The robot's lift screw stands in a milled seat on two angular-contact bearings, 8 × 22 × 7 mm each. Their weight load goes down into the seat. When the lift is driven down onto its buffer, however, the screw pushes up with as much as 600 N, and your lid has to hold the bearings in.

Datum is the screw's axis at the seat's top face. The bearings end flush with that face. A 12 mm screw thread starts there and turns through the middle. Three M3 threads lie on a 31 mm circle, 120 degrees apart. The seat's front edge is 22 mm from the axis, and a buffer and a switch stand 25 mm off. The lift's floor comes down to 15 mm above the face. One per robot, 400 a year, indoors.

A flat ring is enough, since the bearings end flush with the seat. Its bore is 18.5 mm. That leaves 1.75 mm of seat on the outer bearing ring and over 3 mm round the turning screw.

Outside it measures 40 mm. The M3 heads, which reach 18.3 mm from the axis, lie wholly on it, and it stays inside the seat's edge and 5 mm clear of buffer and switch.

The upward 600 N is shared by three screws, 200 N each. With 3 mm of stainless steel the ring spans the few millimetres from bearing to screws without bowing much. Lid and socket heads together stand 6 mm high, so the lift's floor passes 9 mm above them.

I have it laser-cut and tumbled. A burr would tilt the upper bearing.

The model, in CadQuery:

```python
"""Bearing lid."""

import cadquery as cq

CLEAR = {3: 3.4, 4: 4.5, 5: 5.5, 6: 6.6}
RETAINER_T = 3
LID_D = 40
LID_SCREW_R = 15.5
SCREW_LIP_D = 18.5


lid = (
    cq.Workplane("XY")
    .circle(LID_D / 2)
    .circle(SCREW_LIP_D / 2)
    .polarArray(LID_SCREW_R, 60, 360, 3)
    .circle(CLEAR[3] / 2)
    .extrude(RETAINER_T)
)

result = lid
```
